Two flat PVC blades have to be joined to a small motor's shaft, to make a 105 mm propeller for a toy car. We need 1,000 hubs a year.

Count distances forward from the shaft's end, and outward from its axis. The shaft is 1.5 mm in diameter. An ABS sleeve, 6 mm in diameter, sits on it from 1 to 5 mm and will drive the hub by its rear face. The motor's 4 mm boss begins at 6 mm and its body, 12 mm across, at 7 mm.

The blades lie opposite each other, 8 mm wide and 1 mm thick, their centre lines at 5.3 mm. They must stand at 33 degrees to the plane of rotation, both alike. Each root ends in a bent hook, which begins 11 mm out and reaches in to 9 mm; it must not be able to pull outward.

At 2,140 rpm each blade pulls with 0.7 N. Thrust is at most 18 mN, pressing the hub toward the sleeve, and the torque at most 0.84 mN m at 1.2 V.

A channel suits this: its web sits on the sleeve, and its legs reach forward around the motor's end and hold the blades. I saw a 10 mm slice from PVC channel, 24 mm wide with 1 mm walls. The legs' inner faces then lie 11 mm out, just where the hooks begin, so each hook bears on its leg.

The 1 mm web fills the bare end of the shaft, and a 1.5 mm hole centres it there. Cement on the sleeve's face carries the torque, and the thrust presses that joint together.

Each 9 mm leg has a slit at 33 degrees, 1.1 mm wide for the 1 mm blade. It is open at one end, because a hooked blade can only slide in edgewise; the round closed end stops it in place. Both legs get the same cuts, so the pitches match.

Only 1.3 mm of leg remains beside the slit's closed end, so the blades are cemented in, which ties the leg together again. The legs' corners are trimmed.

The part in CadQuery (millimetres):

```python
"""Propeller hub."""

from math import cos, radians, sin
import cadquery as cq

TRUNK_W = 24
WALL = 1
PITCH = 33
BLADE_W = 8
HUB_W = 10
HUB_LEG = 9
HUB_CLIP = (1.5, 5)  # the legs' corners are trimmed: across, along
BLADE_AHEAD = 5.3  # the blades' centre line ahead of the web's rear face, which is flush with the shaft's end
SLIT_W = 1.1
SLIT_END = BLADE_W / 2 - 0.2  # centre of the slit's round end; the blade's edge stops in it
HUB_HOLE = 1.5  # it centres the hub on the motor shaft's end


def mirrored(half):
    """A closed outline from its +x half."""
    return [*half, *[(-x, z) for x, z in reversed(half)]]


hub = (
    cq.Workplane("XZ")
    .polyline(mirrored([(HUB_W / 2, 0), (HUB_W / 2, HUB_LEG - HUB_CLIP[1]), (HUB_W / 2 - HUB_CLIP[0], HUB_LEG)]))
    .close()
    .extrude(TRUNK_W / 2, both=True)
    .cut(
        cq.Workplane("XY", origin=(0, 0, WALL))
        .box(2 * HUB_W, TRUNK_W - 2 * WALL, HUB_LEG, centered=(True, True, False))
    )
)

for way in (1, -1):  # a slit in each leg sets the blade's pitch; it opens at the leading edge
    plane = cq.Plane(
        origin=(0, 0, BLADE_AHEAD),
        xDir=(-way * cos(radians(PITCH)), 0, -sin(radians(PITCH))),
        normal=(0, way, 0),
    )
    slit = (
        cq.Workplane(plane)
        .center(SLIT_END - HUB_W, 0)
        .slot2D(2 * HUB_W + SLIT_W, SLIT_W)
        .extrude(TRUNK_W)
    )
    hub = hub.cut(slit)

result = hub.faces("<Z").workplane(origin=(0, 0, 0)).hole(HUB_HOLE)
```
